A crop-spraying drone has a round opening in the upper deck of its electronics bay, above the board that shares out battery power. This part closes the opening and carries the flight controller.

- The opening is 172 mm across in a 3 mm deck. The top should lie flush.
- Four posts tapped M3 stand on a 136 mm circle, at 45° to the drone's axes. Their tops are level with the deck's underside.
- Bare 52 V screw heads lie 9 mm below the deck's underside.
- The flight controller is 72 × 52 mm, weighs 87 g and sits in the centre on foam tape.
- Two 5 mm cables come up through the deck 78 mm from the centre, one at the front and one at the rear. It must be possible to lift the part without threading them out.
- 100 a year.

Live screw heads 9 mm below decide the material: the hatch should not conduct. I mill it from 3 mm phenolic laminate, the same thickness as the deck, so it lies flush when it rests on the posts.

It is a 170 mm disc, which leaves 1 mm all round in the opening. Four 3.4 mm holes on the 136 mm circle take the M3 screws.

For the cables I cut a 24 mm circle centred 78 mm out at front and rear. It breaks through the rim and leaves a mouth about 20 mm wide, so a 5 mm cable slips out sideways when the hatch is lifted. A closed hole would mean unplugging and threading each cable. The middle stays whole for the controller's tape. The whole part is one flat profile, cut without a special tool.

The part in OpenSCAD (millimetres):

```openscad
// Deck hatch.

$fn = 240;

PLATE_T = 3;
HATCH_D = 172;
DECK_HOLE_R = 78;
DECK_HOLE_D = 24;
DIAGONALS = [45, 135, 225, 315];
SPACER_R = 68;
CLEAR_3 = 3.4;

// Carries the flight controller and lifts off the power board and its plugs
module hatch() {
    linear_extrude(PLATE_T)
        difference() {
            circle(HATCH_D / 2 - 1);
            for (y = [-DECK_HOLE_R, DECK_HOLE_R])
                translate([0, y]) circle(DECK_HOLE_D / 2);
            for (a = DIAGONALS)
                rotate(a) translate([SPACER_R, 0]) circle(CLEAR_3 / 2);
        }
}

hatch();
```
